Two of these blades lift a 0.36 kg model helicopter at 2,100 rpm. The aircraft is sold to learners, so blades are also its most frequent spare.

Datum: the blade's bolt, M2, upright, 32 mm from the mast.
- The root sits in a fork with a 4.7 mm gap. The fork's floor is 10.5 mm inboard of the bolt, and its cheeks are 8.6 mm wide.
- The blade must fold 90 degrees either way in the fork for transport.
- The tail rotor limits the tip to 240 mm from the bolt.
- Outward pull at 2,300 rpm: 90 N at most, for the bearings' sake.
- Lift in a hard pull-out: 3.5 N per blade.
- It must lift equally well with positive and negative pitch, and stand damp air.
- 60,000 a year and spares, at low cost.

The limit on pull settles the material. A spruce blade of this size weighs about 9 g bare and 10.4 g with its paint, with its centre 140 mm from the mast, and pulls 84 N at 2,300 rpm. Solid nylon would pull over 180 N. Spruce is cheap to mill along the grain, and white paint keeps the damp out. But its density varies from plank to plank, and 1 g between two blades shakes the head with 7 N at 2,100 rpm. So every painted blade is weighed. Those over 11 g, where the pull nears 90 N, are rejected, and the rest are sold in pairs matched within 0.1 g, which cuts that shake to 0.7 N.

The tip lies 228 mm from the bolt. The section is symmetrical, since pitch goes both ways, with a 30 mm chord and 4 mm thickness. The trailing edge is left 0.8 mm thick, and the tip thins over its last 22 mm.

At the root the section swells and is cut flat at 4.5 mm. With two coats of 0.04 mm it fits the 4.7 mm fork. The plan narrows there, so the root clears the fork's floor when folded. About 7 mm of wood remain behind the 2.1 mm hole. The pull shears two planes of 7 x 4.5 mm at 1.3 MPa, which spruce carries along its grain.

CAD program (CadQuery, mm):

```python
"""Main blade. Origin at the bolt, span along +y, leading edge toward +x."""
# Spruce, painted white. Each painted blade is weighed: 11 g at most, and paired within 0.1 g.

from math import sqrt
import cadquery as cq

BOLT_Y = 32
ROTOR_R, CHORD, LEADING, BLADE_T, ROOT_T = 260, 30, 8.5, 4, 4.5
BLADE_L, ROOT_PAD, ROOT_BLEND, ROOT_SWELL, TIP_L, TIP_T, TRAILING_T = ROTOR_R - BOLT_Y, 9, 28, 7, 22, 2.4, 0.8


def half_thickness(s, thickness, trailing):
    """A symmetric four-digit aerofoil with a blunt trailing edge; s runs from 0 at the nose to 1."""
    return 5 * (thickness - 0.3 * trailing) * (0.2969 * sqrt(s) - 0.126 * s - 0.3516 * s**2 + 0.2843 * s**3 - 0.1036 * s**4) + s * trailing / 2


def aerofoil(y, leading, chord, thickness, trailing):
    """The section at y, with its nose toward +x."""
    steps = [k / 10 for k in range(-10, 11)]
    points = [cq.Vector(leading - chord * u * u, y, half_thickness(u * u, thickness, trailing) * (1 if u > 0 else -1)) for u in steps]
    return cq.Wire.assembleEdges([cq.Edge.makeSpline(points, parameters=steps), cq.Edge.makeLine(points[-1], points[0])])


BLADE_SECTIONS = [(-9, ROOT_SWELL), (ROOT_PAD, ROOT_SWELL), (ROOT_BLEND, BLADE_T), (BLADE_L - TIP_L, BLADE_T), (BLADE_L + 1, TIP_T)]  # y, thickness


def blade_outline():
    """The plan: a narrow root and a swept tip; between them it stands clear of the aerofoil's own edges."""
    nose, tail = LEADING + 1, LEADING - CHORD - 1
    return (
        cq.Workplane("XY", origin=(0, 0, -ROOT_T / 2))
        .moveTo(nose, 6)
        .spline([(6.5, -4), (0, -8), (-6, -5), (-9.5, 4), (-14, 16), (tail, 28)], includeCurrent=True)
        .lineTo(tail, BLADE_L)
        .spline([(-8, BLADE_L - 1.5), (2.5, BLADE_L - 7.5), (nose, BLADE_L - TIP_L - 2)], includeCurrent=True)
        .close()
    )


blade = cq.Solid.makeLoft([aerofoil(y, LEADING, CHORD, thickness, TRAILING_T) for y, thickness in BLADE_SECTIONS], True)
bolt_hole = cq.Workplane("XY", origin=(0, 0, -ROOT_T)).circle(1.05).extrude(2 * ROOT_T)

result = cq.Workplane(obj=blade).intersect(blade_outline().extrude(ROOT_T)).cut(bolt_hole)
```
